- A float high in the stern of a flooded pool cleaner, one on each side, to trim it level.
- It must displace at least 50 cm³ and keep doing so under 3 m of water.
- Datum: a point on the underside of the roof; X outboard, Y along the machine, Z up from the roof.
- A filter basket lifts out past it, through an opening whose edge is 1 mm inboard of X 0.
- The flat roof ends at about X 12. The side wall then falls away and is beyond X 25 at Z -19.
- Free length: 50 mm each way from the datum; free depth 45 mm.
- It is fixed to the roof. 40,000 a year.

Lift has to come from a narrow space between the basket's path and a sloping wall. Closed-cell foam keeps water out without a skin or a seam that could leak, and expanding it in a shut mould gives the sloping side without cutting.

The block is 86 mm long and 38 mm high. Its inner side stays just outboard of the opening, so the basket can't catch on it. The lower half is 22 mm wide; from mid-height the outer side slopes in, to about 11 mm at the roof, and follows the wall. That makes about 60 cm³, a fifth more than asked, so it may lose a sixth of its volume at depth. A soft foam could lose more: 3 m of water adds 30 kPa to the air's 100, and the gas in its cells shrinks by up to 23%, which leaves 46 cm³. The block is therefore moulded from expanded polypropylene beads at 60 g/L. This takes about 0.3 MPa to squeeze by a quarter, and gives only a few per cent at 30 kPa.

The flat top is the glued face, and buoyancy presses it against the roof. The glue must be one that holds on polypropylene. Corners have 4 mm radii, and 1 degree of draft lets the block out of its mould.

The part in CadQuery (millimetres):

```python
"""Foam. A float beside the basket, with its top at z = 0 against the shell's roof."""

import math
import cadquery as cq

FOAM = (22, 86, 38)


def lean(height, degrees):
    return abs(height) * math.tan(math.radians(degrees))


def outline(x0, x1, y0, y1, radius, z=0.0, inset=0.0):
    """A closed wire round a rectangle with rounded corners, drawn in by inset."""
    x0, x1, y0, y1 = x0 + inset, x1 - inset, y0 + inset, y1 - inset
    r = radius - inset
    c = r * (1 - math.sqrt(0.5))
    return (
        cq.Workplane("XY", origin=(0, 0, z))
        .moveTo(x0 + r, y0)
        .lineTo(x1 - r, y0)
        .threePointArc((x1 - c, y0 + c), (x1, y0 + r))
        .lineTo(x1, y1 - r)
        .threePointArc((x1 - c, y1 - c), (x1 - r, y1))
        .lineTo(x0 + r, y1)
        .threePointArc((x0 + c, y1 - c), (x0, y1 - r))
        .lineTo(x0, y0 + r)
        .threePointArc((x0 + c, y0 + c), (x0 + r, y0))
        .close()
        .val()
    )


wide, long, high = FOAM
sections = [
    outline(0, x, -long / 2, long / 2, 4, z, lean(high + z, 1))
    for x, z in ((wide, -high), (wide, -high / 2), (wide - 10, 0))
]
foam = cq.Workplane(obj=cq.Solid.makeLoft(sections, True))

result = foam
```
